- Holds a semiconductor stack under 6 kN for ten years, at up to about 100 °C. Datum: stack axis.
- Pushes on a disc spring, which touches it on a circle 16.3 mm across.
- Pulled down by four M4 screws at (±12.5, ±15.5), with heads 7 mm across.
- A live copper riser, 15 mm wide, stands at y = 18 to 20.5 in a 0.5 mm sleeve. The plate is earthed and must keep clear of it, with gel in the gap.
- The next stack, with a plate of its own, is 33 mm away in x.
- Overhead, near the axis, a plastic well ends 7.3 mm above the plate's underside.
- Some give is welcome, as it helps to hold the force when the stack settles.
- The press shop can't punch holes close to an edge in thick sheet.
- 20,000 a year.

Thin and strong suits this job better than thick and stiff, since a plate that bows a little helps the spring. It is 3.5 mm of 42CrMo4, hardened to a spring temper. At the waist, 24.4 mm wide, half the load acts on a 10.3 mm lever: 3,000 x 10.3 / 49.8 mm³ is about 620 MPa, well within the hardened steel.

Each screw sits in a round ear of 3.5 mm radius, the size of its head. The ears end 16 mm from the axis in x, which leaves 1 mm to the next plate.

A straight edge between the ears would run into the riser at y = 18. The ends are therefore scooped to a 12 mm radius, which leaves 2.0 mm of metal-to-metal distance at the riser's corners. Both ends are alike, so the plate fits either way round. The long sides are scooped to 30 mm.

The outline is blanked soft. The 4.5 mm holes leave only 1.25 mm to the edge, so they are drilled before hardening.

The model, in build123d:

```python
"""Clamp plate. A press holds it level at 6 kN, 12 MPa on the element; its screws are drawn down crosswise until they have taken that load off the press."""

from math import sqrt
from build123d import *

CLAMP_X = 12.5
CLAMP_Y = 15.5
CLAMP_HOLE = 4.5
PLATE_T, EAR_R, END_SCOOP, SIDE_SCOOP = 3.5, 3.5, 12, 30

# Drawn flat, though the load bows it by 0.2
ear = Vector(CLAMP_X, CLAMP_Y)
end = Vector(0, CLAMP_Y + sqrt((END_SCOOP + EAR_R) ** 2 - CLAMP_X ** 2))
side = Vector(CLAMP_X + sqrt((SIDE_SCOOP + EAR_R) ** 2 - CLAMP_Y ** 2), 0)
a, b = (ear + (centre - ear).normalized() * EAR_R for centre in (end, side))
with BuildPart() as plate:
    with BuildSketch():
        with BuildLine():
            RadiusArc((-a.X, a.Y), a, -END_SCOOP)
            RadiusArc(a, b, EAR_R)
            RadiusArc(b, (b.X, -b.Y), -SIDE_SCOOP)
            RadiusArc((b.X, -b.Y), (a.X, -a.Y), EAR_R)
            RadiusArc((a.X, -a.Y), -a, -END_SCOOP)
            RadiusArc(-a, -b, EAR_R)
            RadiusArc(-b, (-b.X, b.Y), -SIDE_SCOOP)
            RadiusArc((-b.X, b.Y), (-a.X, a.Y), EAR_R)
        make_face()
    extrude(amount=PLATE_T)
    with GridLocations(2 * CLAMP_X, 2 * CLAMP_Y, 2, 2):
        Hole(CLAMP_HOLE / 2)

result = plate.part
```
